Castings vary, and the impellers of our blower have only 0.4 to 0.5 mm to their housings. A shim in front of each hub puts the impeller in the right place along the shaft. The fitter gauges the housings first and picks the thickness, from 0.2 to 0.8 mm, with 0.5 mm as the middle value.

The shim sits on a 31.98 mm shaft. Behind it is the flat face of the hub, 45 mm across; in front is the square end of a steel sleeve, 40 mm outside and 32.05 mm inside. An M10 screw at the shaft's end clamps them all together, and they turn at 2,900 rpm. The hub's key ends 2.5 mm short of the hub face.

There are two in each blower, so 6,000 a year over all thicknesses.

What matters here is an even, known thickness, and rolled sheet already has that. The shim is a flat ring of DC01, drawn at the middle thickness of 0.5 mm. Laser cutting makes the same outline in any sheet from 0.2 to 0.8 mm without a die, which suits 6,000 pieces split over several thicknesses. Tumbling takes off the burrs, which would otherwise hold the faces apart.

The bore is 32.3 mm, so it drops over the shaft with 0.16 mm each side. It needs no notch, since the key doesn't reach it. The outside is 39.5 mm. Even pushed fully to one side, the shim reaches 19.75 + 0.16 = 19.91 mm from the axis and stays within the sleeve's 20 mm.

The part in build123d (millimetres):

```python
"""Shim."""

from build123d import *

SLEEVE_D = 40
SHIM_T = 0.5
SHIM = (32.3, SLEEVE_D - 0.5, SHIM_T)


def outline(points):
    """A face through (x, y) corners; a third number rounds that corner."""
    with BuildSketch() as s:
        Polygon(*[p[:2] for p in points], align=None)
        for p in points:
            if len(p) > 2:
                fillet(s.vertices().sort_by_distance((*p[:2], 0))[0], p[2])
    return s.sketch


def turned(points):
    with BuildPart() as p:
        with BuildSketch(Plane.XZ):
            add(outline(points))
        revolve(axis=Axis.Z)
    return p.part


def ring(bore, outside, length):
    return turned([(bore / 2, 0), (outside / 2, 0), (outside / 2, length), (bore / 2, length)])


result = ring(*SHIM)
```
